An ornament for the top of a round pocket lighter, where the eye falls first when it is drawn from the pocket. It does no mechanical work.

- It sits on the rim of a chromed brass lid. The rim is a 25.4 mm radius along its length; across, it is 10 mm thick with edges rounded 4.5 mm.
- Room: 30 mm along the rim, 9 mm across, and 1.5 mm of height.
- It goes on after the lid is plated. The lid's other joints soften near 220 °C, so fixing must stay well below that.
- It rubs against cloth, keys and coins for ten years and must not show another colour when worn.
- It needs a raised or sunk pattern, without lettering.
- 30,000 a year, at little cost.

Wear is the main concern, so I choose nickel silver, which has the same colour all through and needs no plating. It is also soft enough to coin, so one press stroke can give both curve and pattern.

The plate is 0.8 mm thick, 23.4 mm long and 7 mm wide, with two lobes at each end. Along its length it follows the 25.4 mm rim. Across, it is curved to 9 mm, flatter than the lid's edge. It therefore bears along its middle, and its long edges stand off by about 0.4 mm, which the solder has to fill.

The pattern is an oval between two shields, sunk only 0.15 mm. That is shallow enough to coin and leaves 0.65 mm of metal. A low-melting tin-bismuth solder fixes it without disturbing the lid's other joints. Chrome doesn't take solder, so the seat is masked when the lid is chromed.

The part in CadQuery (millimetres):

```python
"""Rim plate.

The origin is the centre of the rim's 25.4 mm curve: X runs along the plate, Y up through its middle, Z across it."""

import cadquery as cq

CASE_R = 25.4
PLATE_T, PLATE_HALF, PLATE_W, CROWN_R, LOBE_R, LOBE_PITCH, RELIEF = 0.8, 11.7, 7.0, 9.0, 1.6, 2.7, 0.15
PLAN = "XZ"  # X and Z, seen from below


def crown(lift):
    """The rim plate's curve, lifted off the lid's rim."""
    return (
        cq.Workplane("XZ")
        .center(CASE_R - CROWN_R, 0)
        .circle(CROWN_R + lift)
        .revolve(360, (CROWN_R - CASE_R, 0), (CROWN_R - CASE_R, 1))
    )


def plate_relief():
    """What is sunk in the rim plate: an oval between two shields."""
    plan = cq.Workplane(PLAN).workplane(offset=CROWN_R - CASE_R)
    depth = CROWN_R + 2 * PLATE_T
    shields = (
        plan.moveTo(3, -2.4)
        .lineTo(3, 2.4)
        .threePointArc((6, 1.9), (8.6, 0))
        .threePointArc((6, -1.9), (3, -2.4))
        .close()
        .extrude(-depth)
        .mirror("YZ", union=True)
    )
    oval = plan.ellipse(2.3, 2.6).extrude(-depth)
    return shields.union(oval).cut(crown(PLATE_T - RELIEF))


outline = (
    cq.Sketch()
    .rect(2 * (PLATE_HALF - LOBE_R), PLATE_W)
    .vertices()
    .fillet(1.3 * LOBE_R)
    .reset()
    .rarray(2 * (PLATE_HALF - LOBE_R), LOBE_PITCH, 2, 2)
    .circle(LOBE_R)
    .reset()
    .clean()
)

result = (
    cq.Workplane(PLAN)
    .workplane(offset=CROWN_R - CASE_R)
    .placeSketch(outline)
    .extrude(-CASE_R)
    .intersect(crown(PLATE_T))
    .cut(crown(0))
    .cut(plate_relief())
)
```
